In an oil gauge, a float lifts a rod whose top must be seen from several metres through a glass dome. Design what is seen.

Heights are below the dome's inner ceiling, with the tank full:

- The marker touches the ceiling, where the dome is 25 across inside; it widens downward.
- The rod, 3.9 across, ends 16.5 down and is glued in.
- At low oil the marker has sunk by 32 and rests on a floor 64.5 down, in a bore of 24.
- Float and rod weigh 8 g and the float displaces 20 g of oil. A quarter of that lift must stay in reserve.
- Oil and its vapour up to 100 °C, sunlight.
- 500 a year.

Weight is the tight limit. A quarter of 20 g in reserve leaves 15 g, so the marker may weigh about 7 g. Its height is set by the travel: 64.5 - 32 = 32.5 mm. A plain cylinder of 21 mm in PA6 would weigh 12.6 g and use up the whole lift.

So it is a spool. Two rims, 21 across and 6 high, catch the eye and guide it; the waist between them is only 10 across. That brings it to 6.9 g. Short cones join rims and waist.

The 21 mm leaves 2 mm all round at the top of the dome and 1.5 in the lower bore. The rod's hole is 4 mm wide and 16 deep, which leaves 0.05 a side for glue.

Red PA6 rod needs no paint that could come off in the oil, and the spool is turned in one chucking.

The part in CadQuery (millimetres):

```python
"""Level marker. z points up; the dome's inner ceiling, from which the brief measures down, lies at z = 88.5."""

import cadquery as cq

DRILL_POINT = 0.3
DOME_TOP = 91
DOME_T = 2.5
MARKER_D, MARKER_Z, MARKER_TOP, MARKER_RIM, MARKER_WAIST, MARKER_BEVEL = 21, 56, DOME_TOP - DOME_T, 6, 10, 2
FLOAT_ROD_D, FLOAT_ROD_Z, FLOAT_ROD_L = 4, -6, 78

MARKER = [
    (FLOAT_ROD_D / 2, MARKER_Z),
    (MARKER_D / 2, MARKER_Z),
    (MARKER_D / 2, MARKER_Z + MARKER_RIM),
    (MARKER_WAIST / 2, MARKER_Z + MARKER_RIM + MARKER_BEVEL),
    (MARKER_WAIST / 2, MARKER_TOP - MARKER_RIM - MARKER_BEVEL),
    (MARKER_D / 2, MARKER_TOP - MARKER_RIM),
    (MARKER_D / 2, MARKER_TOP),
    (0, MARKER_TOP),
    (0, FLOAT_ROD_Z + FLOAT_ROD_L + DRILL_POINT * FLOAT_ROD_D),
    (FLOAT_ROD_D / 2, FLOAT_ROD_Z + FLOAT_ROD_L),
]

result = cq.Workplane("XZ").polyline(MARKER).close().revolve(360, (0, 0, 0), (0, 1, 0))
```
